- The fitter turns it with a ½ in square ratchet to press a pipe groover's slide down, with up to 40 kN, and back to lift it. Travel is 14.5 mm.
- Heights are from the face of the thrust washer that it presses on, with the slide 1 mm below its highest place.
- Bronze bushing: 1 in by 14 thread, from 7.2 to 28.4 mm. The deck's top is at about 32 mm.
- Slide: a T-slot, 20 mm wide below and 15.9 mm between its lips. The lips' undersides are at 3.2 mm and their tops at 6.2 mm.
- Grease comes up through a 3 mm hole in the washer's middle and should also reach the thread.
- A 22 mm knob stands 28.8 mm behind the axis, its top at 61.2 mm. It travels with the slide, and the ratchet must swing over it.
- Rain and grit; 1,000 a year.

The neck through the T-slot is the weakest section. At 14 mm with a 5 mm grease hole it carries 40,000 / 134 mm² = 298 MPa, and the ratchet's torque is on the screw as well. So I use 42CrMo4, turned from bar, hardened and zinc-plated.

Below the neck is a foot 19 mm across and 3 mm thick. Its ground underside presses on the washer, and its upper side lifts the slide by the lips, with 0.2 mm of play.

The 28.4 mm head ends 14.5 mm above the knob, so a ratchet swings clear of it. Its 12.8 mm socket is broached 16 mm deep, over a drilled pilot that goes deeper to take the chips, with a recess for the ratchet's ball. With the slide fully down, the head still clears the deck.

Grease rises through the 5 mm hole and leaves by a 2 mm cross hole inside the bushing. The larger hole lets a deburring tool reach the small one, 24 mm up.

The model, in CadQuery:

```python
"""Feed screw. The thrust washer's face is at z = 106.8; the foot is drawn 0.2 mm above it, against the slide's lips."""

from math import radians, tan
import cadquery as cq

LIP_Z = 110
FEED_D = 25.4
FEED_PITCH = 25.4 / 14
FEED_TOP = 182.5
FEED_HEAD_L = 22
FEED_NECK_D = 22.5
FEED_NECK_L = 3.15
FEED_DEPTH, FEED_ROOT = 1, 0.4
FEED_END, TIP_NECK_D, FOOT_D, FOOT_T, FOOT_Z = 114.15, 14, 19, 3, LIP_Z - 3
HEAD_D, SQUARE, SQUARE_DEPTH, PILOT_D, PILOT_DEPTH, MOUTH_D = 28.4, 12.8, 16, 13.5, 19, 18.5
DETENT_D, DETENT_W, DETENT_DEPTH = 15.5, 4.15, 8  # the recess for the ratchet's ball
OUTLET_D, OUTLET_Z = 2, 131  # grease from the washer's hole rises through the screw into its bushing
PASSAGE_D = 5  # lets a deburring tool reach the outlet from the foot


def turned(*corners):
    """A solid of revolution about z. A corner is (diameter, z)."""
    return cq.Workplane("XZ").polyline([(d / 2, z) for d, z in corners]).close().revolve(360, (0, 0, 0), (0, 1, 0))


def socket(top):
    """The 1/2 inch square drive socket, as a list of tools to cut."""
    pilot_end = top - PILOT_DEPTH
    pilot = turned((0, top), (PILOT_D, top), (PILOT_D, pilot_end), (0, pilot_end - 0.3 * PILOT_D))
    detent = cq.Workplane("XY", origin=(0, 0, top - DETENT_DEPTH - DETENT_W / 2)).circle(DETENT_D / 2).extrude(DETENT_W)
    countersink = turned((0, top), (MOUTH_D, top), (0, top - MOUTH_D / 2))
    square = cq.Workplane("XY", origin=(0, 0, top - SQUARE_DEPTH)).rect(SQUARE, SQUARE).extrude(SQUARE_DEPTH)
    return [pilot, detent, countersink, square]


def thread_grooves(crest, depth, root, z0, z1):
    """The feed thread's 60 degree groove, one turn at each lead; depth is outward from the crest's radius."""
    over, mouth = crest - 0.1 * depth, root / 2 + 1.1 * abs(depth) * tan(radians(30))
    turn = (
        cq.Workplane("XZ")
        .polyline([(crest + depth, -root / 2), (over, -mouth), (over, mouth), (crest + depth, root / 2)])
        .close()
        .sweep(cq.Wire.makeHelix(FEED_PITCH, FEED_PITCH, crest), isFrenet=True)
        .val()
    )
    leads = [(0, 0, z0 + k * FEED_PITCH) for k in range(int((z1 - z0) / FEED_PITCH) + 1)]
    return cq.Workplane("XY").newObject([turn.moved(cq.Location(cq.Vector(*lead))) for lead in leads])


head, neck = FEED_TOP - FEED_HEAD_L, FEED_TOP - FEED_HEAD_L - FEED_NECK_L
screw = turned(
    (0, FOOT_Z),
    (FOOT_D - 2 * 0.5, FOOT_Z),
    (FOOT_D, FOOT_Z + 0.5),
    (FOOT_D, FOOT_Z + FOOT_T),
    (TIP_NECK_D, FOOT_Z + FOOT_T),
    (TIP_NECK_D, FEED_END),
    (FEED_D - 2 * 1.5, FEED_END),
    (FEED_D, FEED_END + 1.5),
    (FEED_D, neck),
    (FEED_NECK_D, neck),
    (FEED_NECK_D, head),
    (HEAD_D - 2 * 0.8, head),
    (HEAD_D, head + 0.8),
    (HEAD_D, FEED_TOP - 0.8),
    (HEAD_D - 2 * 0.8, FEED_TOP),
    (0, FEED_TOP),
)
for tool in socket(FEED_TOP):
    screw = screw.cut(tool)

passage_end = OUTLET_Z + OUTLET_D
passage = turned((0, FOOT_Z), (PASSAGE_D, FOOT_Z), (PASSAGE_D, passage_end), (0, passage_end + 0.3 * PASSAGE_D))
outlet = cq.Workplane("YZ", origin=(0, 0, OUTLET_Z)).circle(OUTLET_D / 2).extrude(FEED_D)
screw = screw.cut(passage).cut(outlet)
screw = screw.cut(thread_grooves(FEED_D / 2, -FEED_DEPTH, FEED_ROOT, FEED_END - FEED_PITCH, neck + 0.5))

result = screw
```
